- A guard over the back of a robot thumb's knuckle, where a moving link could nip a user's finger. The spot should be easy to see.
- Datum: the knuckle axis; y outward along the thumb, z toward its gripping side.
- It covers a fork 12 mm wide, which starts at a wall at y -7, ends at y 6.9 and reaches back to about z -5.
- Two fixed pins stand 2 mm out of one side of the fork, toward -x: 3 mm diameter at the datum, 2 mm at y 4.5, z -2.3. They go in after the guard is in place.
- The thumb's next segment, also 12 mm wide, starts 7.5 mm from the axis and swings toward +z. The guard must not touch it.
- Loads: handling only. Ten a year, indoors.

Two pins already stand out of the fork, so they can hold the guard without screws: one locates it and the other stops it turning. Their holes, 2.98 and 1.98 mm, are reamed for a light press and go through one side wall only.

The shape is a U-shaped trough, open toward the gripping side so that the thumb can close. It is 12.5 mm wide inside, which leaves 0.25 mm a side over the fork. It runs from y -6.75, 0.25 mm off the wall, to 7.2, just past the fork's end, and the moving segment swings clear of its back wall. PA12 prints stray by 0.2 mm or more, so gaps of only 0.1 mm at the fork's sides and at the wall could close and keep the guard from seating.

Walls of 1.3 to 1.5 mm are enough for handling. The two outer edges along the thumb are rounded to 2.4 mm, which still leaves about 1 mm at the corners. I print it in PA12, since ten a year pay for no tool, and colour it orange to mark the pinch point.

CAD program (CadQuery, mm):

```python
"""Knuckle cap. The orange guard over the thumb's fork; the knuckle's two pins hold it. The datum, the knuckle's axis, lies at y 60, z -11.5 here."""

import math
import cadquery as cq

THUMB_JOINT = (60, -11.5)  # the knuckle's axis, in this program's y and z
THUMB_OPEN = 5
PLAY = 0.25  # to the fork's sides and the wall, since both pieces are printed
PRESS = 0.02
LEAD_IN = 0.3
SKIM = 0.01  # the holes are drawn this much under their reamed diameter
FINGER_W = 12
PIVOT_D = 3
LINK_PIN_D = 2
CRANK_R = 5
GROUND_ANGLE = -32
BASE_END = 53
CAP_T, CAP_END = 1.5, 67.2


def polar(r, angle):
    return r * math.cos(math.radians(angle)), r * math.sin(math.radians(angle))


THUMB_GROUND = tuple(u + v for u, v in zip(THUMB_JOINT, polar(CRANK_R, GROUND_ANGLE + THUMB_OPEN)))

half = FINGER_W / 2 + PLAY
cap = (
    cq.Workplane("YZ")
    .polyline([(BASE_END + PLAY, -18.3), (CAP_END, -17.7), (CAP_END, -9.3), (BASE_END + PLAY, -7)])
    .close()
    .extrude(half + CAP_T, both=True)
    .faces("<Z")
    .edges("<X or >X")
    .fillet(2.4)
)
fork = (
    cq.Workplane("YZ")
    .polyline([(BASE_END, -16.8), (CAP_END + 1, -16.4), (CAP_END + 1, 0), (BASE_END, 0)])
    .close()
    .extrude(half, both=True)
)
pins = (
    cq.Workplane("YZ", origin=(-half - CAP_T, 0, 0))
    .moveTo(*THUMB_JOINT)
    .circle((PIVOT_D - PRESS - SKIM) / 2)
    .moveTo(*THUMB_GROUND)
    .circle((LINK_PIN_D - PRESS - SKIM) / 2)
    .extrude(CAP_T)
)
cap = cap.cut(fork).cut(pins)
cap = cap.faces("<X").edges("%CIRCLE").chamfer(LEAD_IN)

result = cap
```
